On the flange of a swivel shaft, two small switching cams must slide round a groove and clamp anywhere. This part forms the groove's rear wall and holds the cams in.

Zero is a shoulder on the shaft, 28 mm in diameter; the rear is positive. Behind it the shaft has a 21.53 mm seat, 1.9 mm long. A ball bearing's inner ring, 20 to 23.8 mm in diameter, has its face at 2.1 mm. The bearing's outer ring and the housing lie in that same plane and stand still. The flange ahead is 36 mm in diameter, with its wall at −3.8 mm.

Each cam is 6 mm wide. Its hooks lie between −0.85 and −0.15 mm, reach out to 16.6 mm radius and press outwards with up to 400 N. Cams must go in and out with everything assembled. A push of 350 N on the shaft passes through this part to the bearing. 1,500 a year.

The cams push outwards, so they need a lip to pull against. I turn a recess of 33.2 mm diameter, 0.8 mm deep, into the front face of a 36 mm ring. That leaves a rim 1.4 mm thick outside the hooks. As a separate ring the recess is open to the tool, whereas in a one-piece flange it would be an undercut inside a 3 mm groove.

A notch 6.5 mm wide through the lip lets the 6 mm cams in and out. Within 22° of its middle a cam lacks full hold on the lip and must not be clamped, so "anywhere" is missed there. I press the ring on with the notch 120° from both cams' working places.

At the back, a boss of 23 mm stands 0.4 mm proud. It touches only the bearing's inner ring and keeps the rest of the ring off the parts that stand still. The 350 N push gives 350 / 52 = 7 MPa on it.

The bore is 21.5 mm, a press fit on the seat, with a chamfer at the shoulder end. I use 42CrMo4, hardened so that the hooks do not dent the lip, and grind the bore afterwards.

CAD program (CadQuery, mm):

```python
"""Cam ring. Z is the shaft's axis, with the rear positive; the shaft's 28 mm shoulder lies at z = -21.6."""

import cadquery as cq

LEAD_IN = 0.3
HEIGHT = 34
FACE_Y = HEIGHT / 2
COLLAR_H = 2.5
COLLAR_Y = -FACE_Y - COLLAR_H
FLANGE_D = 36
FLANGE_T = 8
FLANGE_GAP = 0.4
CAM_GROOVE_W = 3
FLANGE_BACK_Y = COLLAR_Y - FLANGE_GAP
CAM_Y = FLANGE_BACK_Y - FLANGE_T / 2
CAM_LIP_D = 33.2
CAM_UNDERCUT = 0.8
HUB_BACK_Y = CAM_Y + CAM_GROOVE_W / 2 + CAM_UNDERCUT
CAM_LIP_Y = HUB_BACK_Y - CAM_UNDERCUT
CAM_RING_BOSS_D, CAM_RING_BORE_D, CAM_NOTCH_W = 23, 21.5, 6.5

# The undercut lip of the flange's cam groove is a pressed-on ring
cam_ring = (
    cq.Workplane("XY", origin=(0, 0, CAM_LIP_Y))
    .circle(FLANGE_D / 2)
    .extrude(FLANGE_BACK_Y - CAM_LIP_Y)
    .faces(">Z")
    .workplane()
    .circle(CAM_RING_BOSS_D / 2)
    .extrude(COLLAR_Y - FLANGE_BACK_Y)
    .faces("<Z")
    .workplane()
    .cboreHole(CAM_RING_BORE_D, CAM_LIP_D, CAM_UNDERCUT)
    .edges(cq.selectors.RadiusNthSelector(0))
    .edges("<Z")
    .chamfer(LEAD_IN)
)

# the cams go in and out through a notch in the lip
notch = cq.Workplane("XY", origin=(CAM_LIP_D / 2, 0, CAM_LIP_Y)).box(
    CAM_NOTCH_W, CAM_NOTCH_W, CAM_UNDERCUT, centered=(True, True, False)
)

result = cam_ring.cut(notch)
```
